- Joins a torch neck to its contact tip. Carries 350 A, arc heat, wire and gas.
- Datum: the neck's 16 mm end face; + is forward.
- Neck: M10 × 1, tapped 16 mm deep, with a 7 mm bore behind.
- Insulator: seats gas-tight at +5, with M12 × 1 thread to +18. Its bore is 16.4 mm round the part behind the seat, and narrows to 10.4 mm at +36.
- Gas baffle, slid on from the front: 11.2 mm bore from +36 to +45, then 10.3 mm to +54. It wants gas at +41.
- Contact tip: M6 tail 9 mm long, 9 mm shoulder at +63.
- Liner: 4.2 mm, with a coned end that rests at +46. Wire up to 1.6 mm.
- Crash: 50 N sideways at +94.
- The tip runs at up to 400 °C.
- Make 2,000 a year.

Heat decides the material: copper, in the grade CuCr1Zr R470, which conducts about three times as well as brass and stays hard when hot. The body is turned, 76 mm long.

A 13 mm tail pulls its shoulder against the neck. The 16 mm collar is 5 mm long, with flats 14 mm apart; these still leave a closed ring for the insulator's seat. The shank is 10 mm and tapers to 9 mm, which leads the baffle on.

Inside, a 6 mm bore takes gas round the liner to +42.5, where four 2 mm holes at +41 let it out. A 4.5 mm seat stops the liner at +46, and a 2.2 mm passage guides the wire on. The tip's thread is tapped 12 mm deep.

The weakest section is the tail's relief groove, 8.7 mm over a 6 mm bore. There 50 N × 96 mm on 50 mm³ gives 96 MPa, well within this grade.

The part in FreeCAD (millimetres):

```python
"""Tip body. Z points forward, from the shoulder that takes the current."""

import math
import FreeCAD as App
import Part
from FreeCAD import Vector

EDGE = 0.3
CARBIDE_POINT, HSS_POINT, FLAT_POINT = 140, 118, 180
NECK_THREAD = (10, 1)
INSULATOR_THREAD = (12, 1)
TIP_THREAD = (6, 1)  # M6 of the standard 45 mm contact tip
RELIEF_W = 2
THREAD_LEAD = 0.7  # chamfer of a male thread, in pitches
TAP_LEAD, CHIP_ROOM = 3, 2.5  # in pitches: the tap goes so far past the male end, and the drill so far past the tap
BODY_L, BODY_TAIL = 76, 13
BODY_END = BODY_L - BODY_TAIL
BODY_COLLAR_D, BODY_COLLAR_L, BODY_FLATS = 16, 5, 14  # the insulator seats all round on this collar, which shuts in the gas
BODY_THREAD_END, SHANK_Z = 15, 16
SHANK_D, SHANK_TAPER_L = 10, 2  # tapers to the contact tip, and so leads the baffle on
GAS_BORE, GAS_BORE_END = 6, 42.5
LINER_FUNNEL = 0.8  # opens wider than the neck's 7 mm bore
GAS_HOLE_D, GAS_HOLES, GAS_HOLE_Z = 2, 4, 41
LINER_SEAT_D, LINER_SEAT_Z = 4.5, 46
WIRE_PASSAGE_D = 2.2  # passes wire to 1.6 mm
TIP_PILOT_D = 6.4  # clears the run-out of the tip's thread
TIP_TAIL = 9
TIP_D = 9
TIP_TAP_DEPTH = TIP_TAIL + TAP_LEAD * TIP_THREAD[1]
TIP_DRILL_DEPTH = TIP_TAP_DEPTH + CHIP_ROOM * TIP_THREAD[1]


def tap_drill(thread):
    return thread[0] - thread[1]


def relief_d(thread):
    return thread[0] - 1.3 * thread[1]


def point_l(d, angle):
    """Length of a drill's point."""
    return d / 2 * math.tan(math.radians(90 - angle / 2))


def turned(*corners):
    """Round body about Z, through corners (diameter, z), closed along the axis."""
    ends = [(0, z) for d, z in (corners[-1], corners[0]) if d]
    points = [Vector(d / 2, 0, z) for d, z in [*corners, *ends]]
    section = Part.Face(Part.makePolygon(points + points[:1]))
    return section.revolve(Vector(0, 0, 0), Vector(0, 0, 1), 360)


def drilled(d, mouth, bottom, angle=FLAT_POINT):
    """Hole on Z that is d across from mouth to bottom, and ends in the drill's point."""
    return turned((d, mouth), (d, bottom), (0, bottom + math.copysign(point_l(d, angle), bottom - mouth)))


def groove(d0, d1, z, width):
    """Square groove between two diameters, from z up."""
    base = Vector(0, 0, z)
    return Part.makeCylinder(d1 / 2, width, base).cut(Part.makeCylinder(d0 / 2, width, base))


def flats(across, d, z, length):
    """What two spanner flats take off a diameter d, from height z up."""
    return [Part.makeBox(2 * d, d, length, Vector(-d, y, z)) for y in (across / 2, -across / 2 - d)]


def rims(shape, *places):
    """The circular edges about Z at the places (diameter, z)."""
    return [e for e in shape.Edges if isinstance(e.Curve, Part.Circle)
            and any(abs(2 * e.Curve.Radius - d) < 1e-3 and (e.Curve.Center - Vector(0, 0, z)).Length < 1e-3 for d, z in places)]


tail_d, thread_d = NECK_THREAD[0], INSULATOR_THREAD[0]
body = turned((tail_d, -BODY_TAIL), (tail_d, 0), (BODY_COLLAR_D, 0), (BODY_COLLAR_D, BODY_COLLAR_L), (thread_d, BODY_COLLAR_L),
              (thread_d, BODY_THREAD_END), (SHANK_D, SHANK_Z), (SHANK_D, BODY_END - SHANK_TAPER_L), (TIP_D, BODY_END))
for tool in (
    groove(relief_d(NECK_THREAD), tail_d, -RELIEF_W, RELIEF_W),
    groove(relief_d(INSULATOR_THREAD), thread_d, BODY_COLLAR_L, RELIEF_W),
    drilled(GAS_BORE, -BODY_TAIL, GAS_BORE_END, HSS_POINT),
    drilled(LINER_SEAT_D, -BODY_TAIL, LINER_SEAT_Z),
    drilled(WIRE_PASSAGE_D, BODY_END, LINER_SEAT_Z),
    drilled(tap_drill(TIP_THREAD), BODY_END, BODY_END - TIP_DRILL_DEPTH, CARBIDE_POINT),
    drilled(TIP_THREAD[0], BODY_END, BODY_END - TIP_TAP_DEPTH),
    drilled(TIP_PILOT_D, BODY_END, BODY_END - RELIEF_W, CARBIDE_POINT),
):
    body = body.cut(tool).removeSplitter()

body = body.makeChamfer(THREAD_LEAD * NECK_THREAD[1], rims(body, (tail_d, -BODY_TAIL)))
body = body.makeChamfer(LINER_FUNNEL, rims(body, (GAS_BORE, -BODY_TAIL)))
body = body.makeChamfer(EDGE, rims(body, (BODY_COLLAR_D, 0), (BODY_COLLAR_D, BODY_COLLAR_L)))

for flat in flats(BODY_FLATS, BODY_COLLAR_D, 0, BODY_COLLAR_L):
    body = body.cut(flat)
for i in range(GAS_HOLES):
    direction = App.Rotation(Vector(0, 0, 1), i * 360 / GAS_HOLES).multVec(Vector(1, 0, 0))
    body = body.cut(Part.makeCylinder(GAS_HOLE_D / 2, SHANK_D, Vector(0, 0, GAS_HOLE_Z), direction))

result = body.removeSplitter()
Part.show(result)
```
